Two electric heaters in a coating reactor each have 18 upright rods on a circle of 626 mm radius, joined into a ring by bridges, and 216 rods are needed a year. A rod spans 490 mm between the facing sides of its bridges: the lower bridge is 30 mm thick and tapped M24 through, the upper one is 60 mm thick with a plain hole of 24.5 mm and is held down by an M24 nut 20 mm high. Each rod should have about 0.008 ohm and carries about 1,000 A at up to 1,600 °C in hydrogen with chlorosilane and HCl, and as the heater grows against its fixed terminals each end sees an estimated 10 N m of bending.

At 1,600 °C in this gas the choice is graphite, which is conductor and structure in one. A plain turned rod is also cheap to make.

The resistance sets the diameter. With graphite of about 11 microohm metres, 466 mm of 29 mm rod gives 11e-6 x 0.466 / 660e-6 = 0.008 ohm.

Each end has a collar 38 mm across and 12 long. It seats on the bridge well outside the hole, passes the current over a wide face and steadies the joint against bending. In the M24 thread's core of 20.3 mm, 10 N m / 821 mm³ makes 12 MPa, low enough for graphite.

The lower end is 28 mm long and stops 2 mm inside its bridge. A turned thread cannot be finished right up to the collar, and its run-out would hold the collar off the bridge. So a relief 4 mm long and 20 mm across lies between thread and collar. Its corners are rounded by 1 mm, and the bridge's tapped hole needs its usual countersink to 24 mm, to clear them. That leaves 24 mm of thread, and the relief is the weakest section: 10 N m / 785 mm³ makes 13 MPa there, still low enough. The upper end is 81 mm long, enough for bridge and nut with 1 mm over. Only its last 26 mm are threaded, so a plain shank fills the bridge's hole.

The model, in FreeCAD:

```python
"""Heater rod. The rods bow as the heater grows against its three terminals; collars and threads bear those 10 N m at up to 13 MPa."""

import FreeCAD as App
import Part
from FreeCAD import Vector

ROD_D, ROD_L, ROD_COLLAR, ROD_THREAD, ROD_NUT_T, FOOT_BRIDGE_T, TOP_BRIDGE_T = 29, 490, (38, 12), 24, 20, 30, 60
ROD_ENDS = (2 - FOOT_BRIDGE_T, ROD_L + TOP_BRIDGE_T + ROD_NUT_T + 1)
ROD_RELIEF = (20, 4, 1)  # diameter, length and corner radius; the lower thread runs out in it, so that the collar seats


def stepped(*steps):
    """A turned piece: steps are (diameter, from z, to z)."""
    rounds = [Part.makeCylinder(d / 2, z1 - z0, Vector(0, 0, z0)) for d, z0, z1 in steps]
    return rounds[0].multiFuse(rounds[1:]).removeSplitter()


ROD_STEPS = [(ROD_THREAD, ROD_ENDS[0], -ROD_RELIEF[1]), (ROD_RELIEF[0], -ROD_RELIEF[1], 0), (ROD_COLLAR[0], 0, ROD_COLLAR[1]), (ROD_D, ROD_COLLAR[1], ROD_L - ROD_COLLAR[1]), (ROD_COLLAR[0], ROD_L - ROD_COLLAR[1], ROD_L), (ROD_THREAD, ROD_L, ROD_ENDS[1])]

rod = stepped(*ROD_STEPS)
corners = [edge for edge in rod.Edges if isinstance(edge.Curve, Part.Circle) and abs(edge.Curve.Radius - ROD_RELIEF[0] / 2) < 0.01]
result = rod.makeFillet(ROD_RELIEF[2], corners)
Part.show(result)
```
